A coloured trim bridges the gap between a mower's dark front bumper and the sensor band above it. It comes in other colours for other versions. Coordinates x forward, y to either side, z up, in mm from the ground under the rear axle.

- Bumper opening, 0.4 outside this plan: (120, 240), (340, 234), (473, 131), (490, 0), corners rounded 90, 32 and 800.
- Band plan at z 205: (200, 232), (280, 222), (447, 106), (460, 0), corners rounded 80, 26 and 600. It ends 0.4 above the trim.
- Top surface: z 131 at the sides, climbing between y 212 and 144 to z 178, rounded 45 at the foot of the climb and 22 at its top, and falling 0.6° forward from x 153.
- Behind x 221 the roof covers it.
- Screws 5 x 16 for plastics from below, through seats 3 thick with their tops at (457, 92, 154) and (326, 220, 112).
- Full sun, knocks.
- 20,000 a year.

Colour in full sun decides the material: ASA keeps it without paint, and a new colour is only new granulate in the same mould.

The part is a U-shaped skin 2.5 mm thick. Its inner edge runs 6 to 8 mm under the sensor band, so the 0.4 mm gap above it shows no hole. Four bosses hang from the skin down to the screw seats, so no screw is visible.

The two tails are the weak point. They narrow to 14 mm and run back to x = 212, more than 110 mm behind their last screw. A flat strip like that would flutter and sag. A rib about 11 mm deep under each tail, near its outer edge, makes an angle section of it. The rib is 1.2 mm thick at its free edge and 1.45 mm where it meets the skin, 58% of the skin's 2.5 mm. Over about 60%, or 1.5 mm, sink marks are likely to show on the visible face; a rib of 1.6 mm at its free edge would have 1.85 mm at the skin, or 74%.

The bosses' walls are about 2.8 mm at the skin, and a 5 mm screw needs them. So the skin thins to 1.7 mm inside each boss and in a ring 2 mm wide round it. What sinks is the lump where wall and skin meet. The largest ball that fits into it measures 1.7 + 2.8² / (4 x 1.7) = 2.85 mm; under the full skin it would be 2.5 + 2.8² / (4 x 2.5) = 3.3 mm. A rib at the 60% limit has 2.5 + 1.5² / (4 x 2.5) = 2.7 mm, so any mark left over a boss should be faint.

The model, in FreeCAD:

```python
"""Accent."""

import math
import FreeCAD as App
import Part
from FreeCAD import Vector

DRAFT = 1
SIDES = (1, -1)
PILOT = 4
BOSS = 10
BAND_PLAN = [(200, 232), (280, 222, 80), (447, 106, 26), (460, 0, 600)]
ACCENT_PLAN = [(120, 240), (340, 234, 90), (473, 131, 32), (490, 0, 800)]
SKIRT_TOP, NOSE_TOP = 131, 178  # at x 153; they close in toward the nose
RAMP_Y = (212, 144)  # where the top climbs from the skirt to the nose
SKIRT_TAPER = 0.6
NOSE_DECK_Z = 154
ACCENT_T, ACCENT_END_X = 2.5, 212
BOSS_SKIN = 1.7  # the skin inside each boss and in a ring round it, against sink marks
ACCENT_SCREW_AT = (457, 92)
TAIL_SCREW_AT = (326, 220, 112)
ARCH = (153, 142, 186)


def tan(degrees):
    return math.tan(math.radians(degrees))


def pairs(*spots):
    """Each spot on the left and on the right."""
    return [(p[0], s * p[1], *p[2:]) for p in spots for s in SIDES]


def whole(half):
    """A symmetric outline from its left half."""
    return [*half, *((p[0], -p[1], *p[2:]) for p in reversed(half) if p[1])]


def outline(corners, z, inset=0):
    """A flat wire at height z through corners (x, y, radius), drawn in by inset."""
    if sum(a[0] * b[1] - a[1] * b[0] for a, b in zip(corners, [*corners[1:], corners[0]])) < 0:
        corners = corners[::-1]
    spots, runs = [Vector(p[0], p[1], z) for p in corners], []
    for k, spot in enumerate(spots):
        come = (spot - spots[k - 1]).normalize()
        go = (spots[(k + 1) % len(spots)] - spot).normalize()
        turn = math.atan2(come.cross(go).z, come.dot(go))
        inward = Vector(-(come.y + go.y), come.x + go.x, 0).normalize()
        spot, hand = spot + inward * (inset / math.cos(turn / 2)), math.copysign(1, turn)
        r = corners[k][2] - inset * hand if len(corners[k]) > 2 and corners[k][2] else 0
        if r > 0:
            reach = r * math.tan(abs(turn) / 2)
            middle = spot + inward * (hand * r * (1 / math.cos(turn / 2) - 1))
            runs.append([spot - come * reach, middle, spot + go * reach])
        else:
            runs.append([spot])
    edges = []
    for run, following in zip(runs, runs[1:] + runs[:1]):
        if len(run) > 1:
            edges.append(Part.Arc(*run).toShape())
        edges.append(Part.LineSegment(run[-1], following[0]).toShape())
    return Part.Wire(edges)


def rect(x0, x1, y0, y1):
    return [(x0, y0), (x1, y0), (x1, y1), (x0, y1)]


def prism(corners, z0, z1, draft=DRAFT, inset=0, at=None):
    """The outline, true to size at height at (z0), from z0 to z1; it narrows toward z1 by the draft."""
    inset -= abs(z0 - (z0 if at is None else at)) * tan(draft)
    base = outline(corners, z0, inset)
    if not draft:
        return Part.Face(base).extrude(Vector(0, 0, z1 - z0))
    end = outline(corners, z1, inset + abs(z1 - z0) * tan(draft))
    return Part.makeLoft([base, end], True, True)


def peg(at, d, z0, z1, draft):
    """A round of diameter d at z0 that grows toward z1 by the draft."""
    length = z1 - z0
    return Part.makeCone(d / 2, d / 2 + length * tan(draft), length, Vector(at[0], at[1], z0))


def cored(at, d, mouth, floor):
    """A moulded hole that has the diameter d a little way in from its mouth."""
    return peg(at, d + 0.14, mouth - 1, floor, -0.6)


def twins(solid):
    """The solid and its mirror image on the other side."""
    return [solid, solid.mirror(Vector(0, 0, 0), Vector(0, 1, 0))]


def ramp(drop=0, foot=30):
    """All that lies under the bumper's top, which climbs from the skirts to the nose; drop draws it in."""
    half = [(315, foot), (315, SKIRT_TOP), (RAMP_Y[0], SKIRT_TOP, 45), (RAMP_Y[1], NOSE_TOP, 22)]
    corners = [*half, *((-p[0], *p[1:]) for p in reversed(half))]
    solid = prism(corners, 100, 560, SKIRT_TAPER, drop, at=ARCH[0])
    # the profile's x, y and z become y, z and x
    turn = App.Placement(Vector(0, 0, 0), App.Rotation(Vector(1, 1, 1), 120))
    return solid.transformed(turn.toMatrix())


def hanging_boss(at, top=300):
    """A screw boss that hangs from a cover down to at (x, y, z), cored to the cover's wall."""
    return peg(at, BOSS - 1, at[2], top, 0.6).cut(cored(at, PILOT, at[2], top + 1))


screws = pairs((*ACCENT_SCREW_AT, NOSE_DECK_Z), TAIL_SCREW_AT)

room = ramp(ACCENT_T)
thin = ramp(BOSS_SKIN)
room = room.fuse([peg(at, BOSS + 4, at[2], 190, -DRAFT).common(thin) for at in screws])  # thins the skin at each boss
room = room.cut([hanging_boss(at, 190) for at in screws])
rib = prism(whole(ACCENT_PLAN), SKIRT_TOP - 15, 140, -0.6, 2).cut(
    prism(whole(ACCENT_PLAN), SKIRT_TOP - 16, 141, 0.6, 3.2))  # under 60% of the skin where they meet
tail = prism(rect(200, TAIL_SCREW_AT[0] + 12, 200, 250), SKIRT_TOP - 16, 141, -DRAFT)
room = room.cut(twins(rib.common(tail)))  # stiffens each tail
room = room.fuse([
    prism(whole(BAND_PLAN), 200, 80, DRAFT, 5.5),
    Part.makeBox(ACCENT_END_X - 90, 560, 180, Vector(90, -280, 20)),
])

form = prism(whole(ACCENT_PLAN), 90, 200, 0).common(ramp())

result = form.cut(room).removeSplitter()
Part.show(result)
```
